In our reader's light source, a lens images a flash lamp through a filter wheel onto a slit. One part, standing on the deck, must hold the lens, the wheel's motor and its home sensor. Heights are from the deck; distances are back from the slit, along the beam.

- Beam: 28 mm high.
- Lens: 12.7 mm across, 2 mm thick at its edge, flat side towards the lamp and 34 mm from the slit. Leave 10 mm of it clear.
- Motor: 100 g, axis 53 mm high, straight above the beam. Its face is at 38 mm, its body on the lamp's side. Pilot 22 x 2 mm; four M2.5 threads, 3.75 mm deep, on a 23 mm square.
- Wheel: its hub begins at 29 mm.
- Sensor: a 5 mm barrel parallel to the beam, 25 mm from the motor's axis and 45° round from the beam, towards the case's rear.
- Deck: 3.4 mm holes 14 mm either side of the beam, at 34 mm.

Stray light must be kept down. Quantity: 1,500 a year.

All three pieces face along the beam, so one upright plate can carry them: 48 mm wide, 70 mm high and 8 mm thick. From the motor's face at 38 mm it reaches to 30 mm, 1 mm short of the wheel's hub.

It is milled from 6061-T6. The lens seat and the motor's pilot hole are cut in one set-up, so the 25 mm between beam and wheel axis needs no adjusting. The lens seat is 12.8 mm wide and 4 mm deep; its floor sets the lens's flat side at 34 mm, and a 10.5 mm hole lets the light through. The pilot hole is 22.2 mm.

The motor's screws are sunk 2.7 mm. An M2.5 x 8 screw then enters the motor by 8 - 5.3 = 2.7 mm; unsunk, it would end level with the motor's face.

A 5.1 mm hole takes the sensor. Two M3 threads, 7 mm deep in the foot, take screws from under the deck. Black anodising cuts reflections.

The model, in CadQuery:

```python
"""Source bracket. x runs from the motor's face, 38 mm back from the slit, towards the slit; y from the beam towards the case's rear; z up from the deck."""

from math import cos, radians, sin
import cadquery as cq

PLATE_T = 8
PITCH = {2: 0.4, 2.5: 0.45, 3: 0.5, 4: 0.7}
NEMA11 = 23
PILOT = 22
SUNK = 2.7
BEAM_Z = 28
SOURCE_SCREWS = (-14, 14)
HALL = (5, 20)
WHEEL_R = 25

BLIND = (WHEEL_R * cos(radians(315)), WHEEL_R * sin(radians(315)))  # the wheel's blind place is for dark readings, and holds its magnet


def tapped(d, depth):
    """Blind threads, with the core hole under them."""
    core = d - PITCH[d]
    end = depth + 3 * PITCH[d]
    return (
        cq.Workplane("XZ")
        .polyline([(0, 0), (d / 2, 0), (d / 2, depth), (core / 2, depth), (core / 2, end), (0, end + 0.3 * core)])
        .close()
        .revolve(360, (0, 0, 0), (0, 1, 0))
    )


axis = BEAM_Z + WHEEL_R
height = axis + 17

bracket = (
    cq.Workplane("YZ")
    .center(0, height / 2)
    .rect(48, height)
    .extrude(PLATE_T)
    .edges("|X and >Z")
    .fillet(3)
)

bracket = (
    bracket.copyWorkplane(cq.Workplane("YZ", origin=(PLATE_T, 0, 0)))
    .pushPoints([(0, BEAM_Z)])
    .cboreHole(10.5, 12.8, 4)
    .pushPoints([(-BLIND[1], axis - BLIND[0])])
    .hole(HALL[0] + 0.1)
    .pushPoints([(0, axis)])
    .hole(PILOT + 0.2)
    .center(0, axis)
    .rarray(NEMA11, NEMA11, 2, 2)
    .cboreHole(2.9, 5, SUNK)
)

for y in SOURCE_SCREWS:
    bracket = bracket.cut(tapped(3, 7).translate((PLATE_T / 2, y, 0)))

result = bracket
```
